- Job: the threaded body of a strut channel spring nut. It enters the slot lengthwise, turns clockwise across the channel and clamps the lips from inside.
- Datum: thread axis and underside; x lengthwise, front at −y, z up.
- Bolt: 3/8-16 UNC-2B, right through. 26 N m gives 13.6 kN of tension; no spanner reaches the nut.
- Channel: mouth 22.2 mm; mild steel lips 1.9 to 2.7 thick, inner faces 11.1 from the middle; walls 32.8 to 34.3 apart. Above the lips' edges, 7 mm is free between them.
- Spring below: 18 mm coil, centred. Its 0.8 mm wire end stands upright at x −11.4, y −9.1, up to z 7.6, and must be held for good once the nut is finished.
- Design loads: 4.9 kN upward, 3.6 kN along the lips.
- Indoors, some damp.
- 1,000,000 a year, at low cost.

The nut must pass a 22.2 mm mouth, turn between walls 32.8 apart, then stop. A parallelogram 32.4 by 19.9 with 18-degree ends does this: its short diagonal, 32.2, passes and its long one, 43.7, meets the walls.

At a million a year it is sheared from S355 flat bar and coined, so the ends lean 4 degrees and the groove walls and teeth slope to leave the punch. The grooves run 10.0 to 14.1 mm from the middle, slanted 15 degrees to lie along the lips. Their fourteen wedge teeth, case hardened except near the front side, bite the lips against slip.

The middle rises to 9.1 mm, because the section beside the hole sees about 66 N m at full bolt tension. Its plastic moment is 76.

The wire end sits in a front slot 1.0 wide and 1.25 deep, punched shut to 0.2 near z 7. That side stays unhardened so that it can be staked. Zinc plating covers the damp.

CAD program (FreeCAD, mm):

```python
"""Nut. Until it is staked, the slot is open and parallel."""

import FreeCAD as App
import Part
from FreeCAD import Vector
from math import atan2, cos, hypot, radians, tan

LENGTH = 32.4
WIDTH = 19.9
HEIGHT = 9.1
THICKNESS = 7.94  # at the end ridges
SLANT = 18
SPAN = LENGTH * cos(radians(SLANT))  # square across the ends
OVER_CORNERS = LENGTH + WIDTH * tan(radians(SLANT))
END_DRAFT = 4  # the ends lean in toward the underside: the nut leaves its die, and turns even when tilted
CORNER_R = 1.2
HEEL_R = 1.0
RIDGE_R = 0.2
GROOVE_SLANT = 15  # they lie along the lips when the walls stop and centre the nut
GROOVE_IN = 10.0
GROOVE_OUT = 14.1
GROOVE_FLOOR = 6.4
WALL_LEAN = 0.4
SHOULDER_Z = 8.2  # the top face rolls over into each groove
SHOULDER_W = 2.4
RIDGE_Z = 7.7  # so does the ridge, which leads the lip in
RIDGE_W = 2.2
TOOTH_PITCH = 6.0
TOOTH_FIRST = -5.7  # along the groove, on the outer wall
OUTER_TEETH = 4
INNER_TEETH = 3
TOOTH_REACH = 2.0
OUTER_TOOTH_Z = 7.4
ROOT_REACH = 0.9  # a steep root joins each outer tooth to the ridge
TOOTH_CREST = 0.9
TOOTH_FLANK = 20
THREAD_D = 9.525
LEAD_IN_D = 9.8
WIRE = 0.8
TANG_X = -11.4
TANG_Y = -9.1
TANG_TOP = 7.6  # ends under the pinched metal
SLOT_W = 1.0
SLOT_DEPTH = WIDTH / 2 + TANG_Y + WIRE / 2
STAKE_Z = 7.0
STAKE_GAP = 0.2
GRIP_Z = 5.6  # from here up, the slot's edges close over the tang
GRIP_GAP = 0.5
SQUEEZE = 0.03  # the punch closes the slot until it bites the wire
DENT_W = 3.4
DENT_DEPTH = 0.3
DENT_R = 55

ORIGIN = Vector(0, 0, 0)
X = Vector(1, 0, 0)
Z = Vector(0, 0, 1)


def tooth(top, reach):
    """A wedge whose crest falls from a groove's wall to its floor."""
    depth = top - GROOVE_FLOOR
    crest = TOOTH_CREST / 2
    foot = crest + depth * tan(radians(TOOTH_FLANK))
    profile = Part.makePolygon([Vector(0, -foot, GROOVE_FLOOR), Vector(0, foot, GROOVE_FLOOR),
                                Vector(0, crest, top), Vector(0, -crest, top),
                                Vector(0, -foot, GROOVE_FLOOR)])
    return Part.Face(profile).extrude(Vector(reach, 0, -depth))


def roll_over(start, end):
    """An arc in the XZ plane that leaves start level and falls to end."""
    run, drop = end.x - start.x, start.z - end.z
    half_chord = hypot(run, drop) / 2
    sag = half_chord * tan(atan2(drop, abs(run)) / 2)
    # the arc's middle lies off the chord's middle, square to the chord
    middle = (start + end) / 2 + Vector(drop if run > 0 else -drop, 0, abs(run)) * (sag / (2 * half_chord))
    return Part.Arc(start, middle, end).toShape()


def grooved_bar():
    """The coined top on an oversize bar along y: both grooves and their teeth."""
    outer = [tooth(OUTER_TOOTH_Z, -TOOTH_REACH), tooth(RIDGE_Z, -ROOT_REACH)]
    inner = tooth(SHOULDER_Z, TOOTH_REACH)

    half = [Vector(x, -WIDTH, z) for x, z in (
        (GROOVE_IN - SHOULDER_W, HEIGHT), (0, HEIGHT), (0, 0), (OVER_CORNERS / 2, 0),
        (OVER_CORNERS / 2, THICKNESS), (GROOVE_OUT + RIDGE_W, THICKNESS))]
    groove = [Vector(x, -WIDTH, z) for x, z in (
        (GROOVE_OUT, RIDGE_Z), (GROOVE_OUT - WALL_LEAN, GROOVE_FLOOR),
        (GROOVE_IN + WALL_LEAN, GROOVE_FLOOR), (GROOVE_IN, SHOULDER_Z))]
    profile = Part.Wire(Part.makePolygon(half).Edges + [roll_over(half[-1], groove[0])]
                        + Part.makePolygon(groove).Edges + [roll_over(half[0], groove[-1])])
    bar = Part.Face(profile).extrude(Vector(0, 2 * WIDTH, 0))

    teeth = [t.translated(Vector(GROOVE_OUT, TOOTH_FIRST + n * TOOTH_PITCH, 0))
             for n in range(OUTER_TEETH) for t in outer]
    teeth += [inner.translated(Vector(GROOVE_IN, TOOTH_FIRST + (n + 0.5) * TOOTH_PITCH, 0))
              for n in range(INNER_TEETH)]
    bar = bar.multiFuse(teeth).removeSplitter()
    return bar.fuse(bar.rotated(ORIGIN, Z, 180)).removeSplitter()


def plain_body():
    """The parallelogram without its grooves. The long sides run along x."""
    top_span = SPAN + 2 * (HEIGHT - THICKNESS) * tan(radians(END_DRAFT))
    top = top_span / 2
    bottom = top - HEIGHT * tan(radians(END_DRAFT))
    profile = Part.makePolygon([Vector(-bottom, -WIDTH, 0), Vector(bottom, -WIDTH, 0),
                                Vector(top, -WIDTH, HEIGHT), Vector(-top, -WIDTH, HEIGHT),
                                Vector(-bottom, -WIDTH, 0)])
    ends = Part.Face(profile).extrude(Vector(0, 2 * WIDTH, 0))
    heels = ends.makeFillet(HEEL_R, [e for e in ends.Edges
                                     if e.CenterOfMass.z < 0.01 and abs(e.CenterOfMass.x) > 1])

    body = Part.makeBox(2 * OVER_CORNERS, WIDTH, HEIGHT, Vector(-OVER_CORNERS, -WIDTH / 2, 0))
    body = body.common(ends.rotated(ORIGIN, Z, -SLANT))
    # the two blunt corners
    corners = [e for e in body.Edges
               if abs(e.CenterOfMass.z - HEIGHT / 2) < 0.01 and e.CenterOfMass.x * e.CenterOfMass.y < 0]
    body = body.makeFillet(CORNER_R, corners)
    return body.common(heels.rotated(ORIGIN, Z, -SLANT))


def coined_body():
    """The grooved body, without its hole and slot."""
    body, bar = plain_body(), grooved_bar()
    coined = body.common(bar.rotated(ORIGIN, Z, -GROOVE_SLANT)).removeSplitter()
    across = App.Rotation(Z, -SLANT).multVec(X)
    edges = sorted(coined.Edges, key=lambda e: e.CenterOfMass.dot(across))
    return coined.makeFillet(RIDGE_R, [edges[0], edges[-1]])


staked = True

body = coined_body()

# the lower lead-in takes the tap's burr
lead_in = (LEAD_IN_D - THREAD_D) / 2
hole = Part.Face(Part.makePolygon([
    Vector(0, 0, 0), Vector(LEAD_IN_D / 2, 0, 0), Vector(THREAD_D / 2, 0, lead_in),
    Vector(THREAD_D / 2, 0, HEIGHT - lead_in), Vector(LEAD_IN_D / 2, 0, HEIGHT),
    Vector(0, 0, HEIGHT), Vector(0, 0, 0)])).revolve(ORIGIN, Z, 360)
nut = body.cut(hole)

# slot
front = Vector(TANG_X, -WIDTH / 2, 0)
if staked:
    curve = Part.BSplineCurve()
    curve.interpolate(Points=[front + Vector(SLOT_W / 2, 0, 0), front + Vector(GRIP_GAP / 2, 0, GRIP_Z),
                              front + Vector(STAKE_GAP / 2, 0, STAKE_Z), front + Vector(SLOT_W / 2, 0, HEIGHT)],
                      InitialTangent=Z, FinalTangent=Z)
    edge = curve.toShape()
    top = Part.makeLine(front + Vector(SLOT_W / 2, 0, HEIGHT), front + Vector(-SLOT_W / 2, 0, HEIGHT))
    bottom = Part.makeLine(front + Vector(-SLOT_W / 2, 0, 0), front + Vector(SLOT_W / 2, 0, 0))
    profile = Part.Wire([edge, top, edge.mirror(front, X), bottom])
    slot = Part.Face(profile).extrude(Vector(0, SLOT_DEPTH, 0))
else:
    slot = Part.makeBox(SLOT_W, SLOT_DEPTH, HEIGHT, front - Vector(SLOT_W / 2, 0, 0))
nut = nut.cut(slot)

if staked:
    # the metal closes round the tang
    tang = Part.makeCylinder((WIRE - SQUEEZE) / 2, TANG_TOP, Vector(TANG_X, TANG_Y, 0))
    tang.rotate(Vector(TANG_X, TANG_Y, 0), Z, -90)  # its seam lies in the open slot
    nut = nut.cut(tang)
    # dent of the staking punch
    dent = Part.makeCylinder(DENT_R, DENT_W,
                             Vector(TANG_X - DENT_W / 2, DENT_DEPTH - WIDTH / 2 - DENT_R, STAKE_Z), X)
    nut = nut.cut(dent)

result = nut
Part.show(result)
```
